We need 40 of these a year, four to a machine. Each joins one corner of a welded tube frame to a levelling foot and a castor.

Datum: the axis of the foot's M12 screw; y runs into the machine. One 40 mm steel tube lies above y = -20 to 20 and has a 14 mm hole over the screw. A second runs along y above x = 15 to 55, or above x = -15 to -55 at the opposite corners; one part should serve all four. Their undersides are level. Cover panels hang at x = ±56 and y = -21.

The castor's swivel is at (0, 95). Its plate is 2.5 mm thick, with 6.6 mm holes at ±21 in x and ±27.5 in y from there. The wheel touches the floor 24 mm off the swivel. Foot or castor carries up to 980 N. Workshop floors, some damp.

Two of the castor's holes always lie under a tube, where no nut can be reached. So the plate itself carries the threads: one M12 and four M6, right through 8 mm of S235. An M6 x 10 screw passes the castor's 2.5 mm and ends 0.5 mm short of the tube.

At worst the wheel stands 39 mm inboard of the tube's edge. 980 N · 39 mm over a section 120 x 8 mm gives about 30 MPa, so the threads set the thickness, not the bending.

The outline is 110 x 160 mm, flush with the tubes' outer faces and 1 mm clear of the panels. Outline and holes are symmetrical about x = 0, and one part fits every corner. It is laser-cut, drilled and tapped, tumbled to break its edges, then welded on. The weld along the second tube's inner edge stops 10 mm short of the two M6 threads there, on either side of each, as they start only 3 mm from that edge. The frame is then painted against the damp, with all five threads plugged.

The part in FreeCAD (millimetres):

```python
"""Foot plate."""

import FreeCAD as App
import Part
from FreeCAD import Vector


def tapped(d, depth, spots):
    return [Part.makeCylinder(d / 2, depth, spot) for spot in spots]


def grid(xs, ys, zs):
    return [Vector(x, y, z) for x in xs for y in ys for z in zs]


def pair(offset, middle=0):
    return (middle - offset, middle + offset)


TUBE = 40
TUBE_R = 4
FOOT_PLATE, FOOT_PLATE_T = (110, 160), 8
CASTOR_IN = 95
CASTOR_HOLES = (42, 55)
FOOT_PLATE_HOLES = [*tapped(12, FOOT_PLATE_T, [Vector(0, 0, 0)]),
                    *tapped(6, FOOT_PLATE_T, grid(pair(CASTOR_HOLES[0] / 2), pair(CASTOR_HOLES[1] / 2, CASTOR_IN), [0]))]


def make_foot_plate():
    plate = Part.makeBox(*FOOT_PLATE, FOOT_PLATE_T, Vector(-FOOT_PLATE[0] / 2, -TUBE / 2, 0))
    corners = [e for e in plate.Edges if abs(e.CenterOfMass.z - FOOT_PLATE_T / 2) < 0.01]
    plate = plate.makeFillet(TUBE_R, corners)
    return plate.cut(FOOT_PLATE_HOLES)


result = make_foot_plate()
Part.show(result)
```
